Cables run along a hollow steel beam on a welding positioner and twist as the arm tilts. They need a fixed anchor inside the beam.

- The beam's side walls are 596 mm apart inside, and are welded before the floor closes the beam.
- The cable clamp is a pair of plastic jaws, 110 mm long and 20 mm wide. It hangs below this part on the centre line, on two M6 × 45 screws 90 mm apart. Jaws and washers take up 35.6 mm of each screw.
- An earth wire with an M6 ring terminal bonds the beam here, clear of the jaws.
- Work is done from below, through an opening that reaches 230 mm either side of the centre line.
- Load: the cables' weight and twist, well under 500 N.
- 40 a year.

A plain strip across the beam does it: 596 × 40 × 10 mm, welded to both walls, in the same S235 so that it welds and paints with the rest. Even 500 N in the middle, taken as simply supported, gives 500 × 596 / 4 = 74,500 Nmm, on a section of 40 × 10² / 6 = 667 mm³ about 112 MPa. The welded ends lower that.

The thickness comes from the screws. They reach 9.4 mm past the washers and jaws, so 10 mm of tapped steel uses all of their thread and nothing sticks out on top. The width of 40 mm gives the 20 mm jaws a seat with room to spare.

The third M6 thread, for the earth wire, lies 170 mm from the centre. That is 115 mm beyond the jaws' end and still 60 mm inside the opening's edge, where a key reaches it. Its thread, and a circle of 20 mm round it on the underside, are masked before painting, so that the terminal bears on bare steel. The strip is laser-cut without its holes; these are then drilled 5 mm and tapped M6.

The model, in build123d:

```python
"""Beam clamp bar. Drawn upside down: z = 0 is the underside, where the jaws sit, and +z points down."""

from build123d import *

BEAM_W = 620
BEAM_T = 12
CLAMP_SCREWS = [(-45, 0), (45, 0)]
BAR, BOND_SCREW = (40, 10), (170, 0)
ZMAX = (Align.CENTER, Align.CENTER, Align.MAX)


def holes(points, diameter):
    """Through holes along z; a tapped one is drawn at its major diameter."""
    with Locations(*points):
        Hole(diameter / 2)


END_IN = BEAM_W / 2 - BEAM_T  # from the centre line to the inside of a side wall
length = 2 * END_IN
screws = CLAMP_SCREWS + [BOND_SCREW]

with BuildPart() as bar:
    Box(length, *BAR, align=ZMAX)
    holes(screws, 6)

result = bar.part
```
